This is the bottom shell of a laboratory tray rocker, 3,000 a year; it stands on four rubber feet, 20 mm across, and carries a steel chassis and about 86 N in all, 36 N of it the rocker's own weight and 50 N the load on the tray. With x to the right, y to the rear and z up from the bench, the feet meet it at z 12, x ±88, y -147 and 82, and the chassis lies at z 23.5 with 4.8 mm holes at x ±88, y -76 and 50; the 2.5 mm wall of the upper shell starts at z 46, on a plane that falls 3.4° forward, 240 mm wide from y -198 to 116 with a front bowed by 9 mm, and its two posts end at x ±50, y -121, z 66. A snap-in switch (19.2 x 13 mm cut-out) sits in the right wall at y -133, z 23, and an M12 socket with 11 mm flats in the rear wall at x -55, z 37, while a 36 W drive warms the inside and spills run down the outside. The drive's link leaves through a 58 x 12.5 mm slot in the top cover, which has a raised collar and lies under the tray.

The shell is wiped with solvents and carries little, so it is moulded in polypropylene with 2.5 mm walls. The sides curve inward to the floor. Switch and socket need flat seats, so each gets a flat pad with a 2 mm wall, which suits a snap-in switch.

Eight bosses rise to z 23.5, four for the feet and four for the chassis. They are 8.4 mm across at the tip, with 3.3 mm pilot holes for thread-forming screws. Ribs 4.5 mm high tie them together across the floor.

Two hollow towers reach the upper shell's posts at z 66. Their screws go in from below, so none shows on top. A 2 mm lip stands inside the upper wall with 0.2 mm of play and locates the two shells.

Eleven slots in the floor let cool air in, and the warm air leaves through the link's slot in the top cover. They are the only vents in this shell, because open slots in its sides would take in spills.

CAD program (FreeCAD, mm):

```python
"""Lower housing."""

import math
import FreeCAD as App
import Part
from FreeCAD import Vector

WALL = 2.5
HALF_W, REAR, FRONT, BOW, BOTTOM_BOW, CORNER = 120, 116, -198, 9, 1, 5
BOTTOM = 12
SEAM_Z, SEAM_SLOPE = 46, 3.4  # the seam falls toward the nose
SEAM = App.Placement(Vector(0, 0, SEAM_Z), App.Rotation(Vector(1, 0, 0), SEAM_SLOPE))
LEAN = 5  # of the upper walls
LAND, COVE = 1, [(0, 0), (0.2, 4.3), (0.5, 7.5), (1, 10)]  # share of the way down, inset
LIP_H, LIP_PLAY = 2, 0.2
FEET = [(x, y) for x in (-88, 88) for y in (-147, 82)]
TOWERS, TOWER_TOP = [(-50, -121), (50, -121)], 66
BIG = (4.2, 3.3, 8.4)
PAD_SLOPE = math.tan(math.radians(1))
SWITCH_PAD = App.Placement(
    Vector(115, -133, 23),
    App.Rotation(Vector(0, 1, 0), Vector(PAD_SLOPE, 0, 1), Vector(1, 0, -PAD_SLOPE), "ZXY"))
SOCKET_PAD = App.Placement(
    Vector(-55, 113, 37),
    App.Rotation(Vector(1, 0, 0), Vector(0, -PAD_SLOPE, -1), Vector(0, 1, -PAD_SLOPE), "ZXY"))
PAD_W, PAD_T = 32, 2
VENT, VENTS_AT = (30, 2.5), (0, -127)  # let cool air in
SWITCH_CUT, SOCKET_HOLE, SOCKET_FLATS = (19.2, 13), 12.2, 11.2  # 21 x 15 rocker; M12 barrel socket
MOTOR_Z = 49
BLOCK_H = 45
CHASSIS_T = 3
CHASSIS_Z = MOTOR_Z - BLOCK_H / 2 - CHASSIS_T
CHASSIS_SCREWS = [(x, y) for x in (-88, 88) for y in (-76, 50)]


def arc(radius, x, y, start, end, z=0):
    """A level arc about that centre, anticlockwise between two angles in degrees."""
    return Part.makeCircle(radius, Vector(x, y, z), Vector(0, 0, 1), start, end)


def joined(arcs):
    """A closed wire of these arcs, in order, with straight edges across the gaps."""
    edges = []
    for this, following in zip(arcs, arcs[1:] + arcs[:1]):
        edges.append(this)
        start = this.valueAt(this.LastParameter)
        end = following.valueAt(following.FirstParameter)
        if (end - start).Length > 1e-6:
            edges.append(Part.makeLine(start, end))
    return Part.Wire(edges)


def taper(size, z0, z1, draft, radius, at=(0, 0)):
    """A block with round corners that has that size at z0 and narrows toward z1."""
    less = 2 * abs(z1 - z0) * math.tan(math.radians(draft))
    rims = []
    for z, d in ((z0, 0), (z1, less)):
        x, y = (size[0] - d) / 2 - radius, (size[1] - d) / 2 - radius
        rims.append(joined([
            arc(radius, at[0] + x, at[1] + y, 0, 90, z),
            arc(radius, at[0] - x, at[1] + y, 90, 180, z),
            arc(radius, at[0] - x, at[1] - y, 180, 270, z),
            arc(radius, at[0] + x, at[1] - y, 270, 360, z),
        ]))
    return Part.makeLoft(rims, True, True)


def post(at, d, tip, root, draft=0.6):
    """A round boss that is d across at its tip and widens toward its root."""
    height = abs(root - tip)
    return Part.makeCone(d / 2, d / 2 + height * math.tan(math.radians(draft)), height,
                         Vector(*at, tip), Vector(0, 0, root - tip))


def rib(start, end, root, tip, thick):
    start, end = Vector(*start, 0), Vector(*end, 0)
    along = (end - start).normalize()
    across = Vector(-along.y, along.x, 0)
    thin = thick / 2 - abs(tip - root) * math.tan(math.radians(1))
    rims = []
    for z, half, short in ((root, thick / 2, 0), (tip, thin, 1)):
        a = start + along * (short / 2) + Vector(0, 0, z)
        b = end - along * (short / 2) + Vector(0, 0, z)
        side = across * half
        rims.append(Part.makePolygon([a - side, b - side, b + side, a + side, a - side]))
    return Part.makeLoft(rims, True, True)


def plan(inset, radius, bow=BOW):
    """The housing seen from above, with its bowed front."""
    x, rear, front = HALF_W - inset, REAR - inset, FRONT + BOW + inset
    bow_radius = (x ** 2 + bow ** 2) / (2 * bow)
    bow_y = front - bow + bow_radius
    # the front corners touch the bow at this angle below the x axis
    turn = math.acos((x - radius) / (bow_radius - radius))
    corner_y = bow_y - (bow_radius - radius) * math.sin(turn)
    turn = math.degrees(turn)
    return joined([
        arc(radius, x - radius, corner_y, 360 - turn, 360),
        arc(radius, x - radius, rear - radius, 0, 90),
        arc(radius, radius - x, rear - radius, 90, 180),
        arc(radius, radius - x, corner_y, 180, 180 + turn),
        arc(bow_radius, 0, bow_y, 180 + turn, 360 - turn),
    ])


def hull(inset, low=0, high=60):
    """A block that follows the upper shell's leaning walls, between two heights over the seam; it makes the lip."""
    rims = []
    for h in (low, high):
        level = SEAM * App.Placement(Vector(0, 0, h), App.Rotation())
        rim = plan(inset + h * math.tan(math.radians(LEAN)), CORNER - inset)
        rims.append(rim.transformed(level.toMatrix()))
    return Part.makeLoft(rims, True, True)


def pad(face, inset):
    """A flat seat in the coved wall, for the switch or the socket."""
    out = face.Rotation.multVec(Vector(0, 0, 1))
    out = Vector(out.x, out.y, 0).normalize()
    middle = face.Base - out * (PAD_W / 2 + (face.Base.z - BOTTOM - inset) * math.tan(math.radians(1)))
    side = PAD_W - 2 * min(inset, PAD_T)
    block = taper((side, side), BOTTOM + inset, 60, -1, 4 - inset, (middle.x, middle.y))
    above = Part.makeBox(400, 400, 100, Vector(-200, -200, -LAND / 2)).transformed(SEAM.toMatrix())
    return block.cut(above)


def tub(inset):
    """The coved body of the lower housing; with an inset, the room in it."""
    rims, top = [], SEAM_Z - LAND
    for down, cove in COVE:
        level = App.Placement(Vector(0, 0, top + down * (BOTTOM + inset - top)),
                              App.Rotation(Vector(1, 0, 0), SEAM_SLOPE * (1 - down)))
        wall = inset * (1 + 0.65 * (1 - down) ** 3)  # wider where the cove lies flatter
        rim = plan(cove + wall, CORNER + 2 * down - inset, BOW - (BOW - BOTTOM_BOW) * down)
        rims.append(rim.transformed(level.toMatrix()))
    body = Part.makeLoft(rims, True, False, False, 8)
    base = min(body.Faces, key=lambda f: f.CenterOfMass.z)
    body = body.makeFillet(4 - inset, base.Edges)
    body = body.fuse(Part.Face(rims[0]).extrude(Vector(0, 0, LAND + 2 * inset)))
    return body.multiFuse([pad(SWITCH_PAD, inset), pad(SOCKET_PAD, inset)]).removeSplitter()


def opening(face, profile, way):
    """A cutter with that profile on a pad, reaching a wall's thickness to both sides."""
    placed = profile.transformed(face.toMatrix())
    return placed.translated(way * -WALL).extrude(way * (2 * WALL))


floor = BOTTOM + WALL
shell = tub(0).fuse(hull(WALL + LIP_PLAY, 0, LIP_H)).removeSplitter()
shell = shell.cut(tub(WALL))

inside = [rib(a, b, floor, floor + 4.5, 1.5) for a, b in (FEET[:2], FEET[2:], FEET[::2], FEET[1::2], CHASSIS_SCREWS[::2], CHASSIS_SCREWS[1::2])]
inside += [post(at, BIG[2], CHASSIS_Z, floor) for at in FEET + CHASSIS_SCREWS]
inside += [post(at, 14, TOWER_TOP, floor, 1) for at in TOWERS]
shell = shell.multiFuse(inside).removeSplitter()

shell = shell.cut([post(at, 9.5, TOWER_TOP - WALL, BOTTOM, 1) for at in TOWERS])
holes = [Part.makeCylinder(2.3, WALL, Vector(*at, TOWER_TOP - WALL)) for at in TOWERS]
holes += [Part.makeCylinder(BIG[1] / 2, CHASSIS_Z - BOTTOM, Vector(*at, BOTTOM)) for at in FEET + CHASSIS_SCREWS]

reach = (VENT[0] - VENT[1]) / 2
for i in range(11):
    x = VENTS_AT[0] + 7 * (i - 5)
    slot = joined([
        arc(VENT[1] / 2, x, VENTS_AT[1] + reach, 0, 180, BOTTOM),
        arc(VENT[1] / 2, x, VENTS_AT[1] - reach, 180, 360, BOTTOM),
    ])
    holes.append(Part.Face(slot).extrude(Vector(0, 0, WALL)))

w, h = SWITCH_CUT
holes.append(opening(SWITCH_PAD, Part.makePlane(w, h, Vector(-w / 2, -h / 2, 0)), Vector(1, 0, 0)))

flat = math.degrees(math.asin(SOCKET_FLATS / SOCKET_HOLE))
socket = joined([
    arc(SOCKET_HOLE / 2, 0, 0, -flat, flat),
    arc(SOCKET_HOLE / 2, 0, 0, 180 - flat, 180 + flat),
])
holes.append(opening(SOCKET_PAD, Part.Face(socket), Vector(0, 1, 0)))
shell = shell.cut(holes)

result = shell
Part.show(result)
```
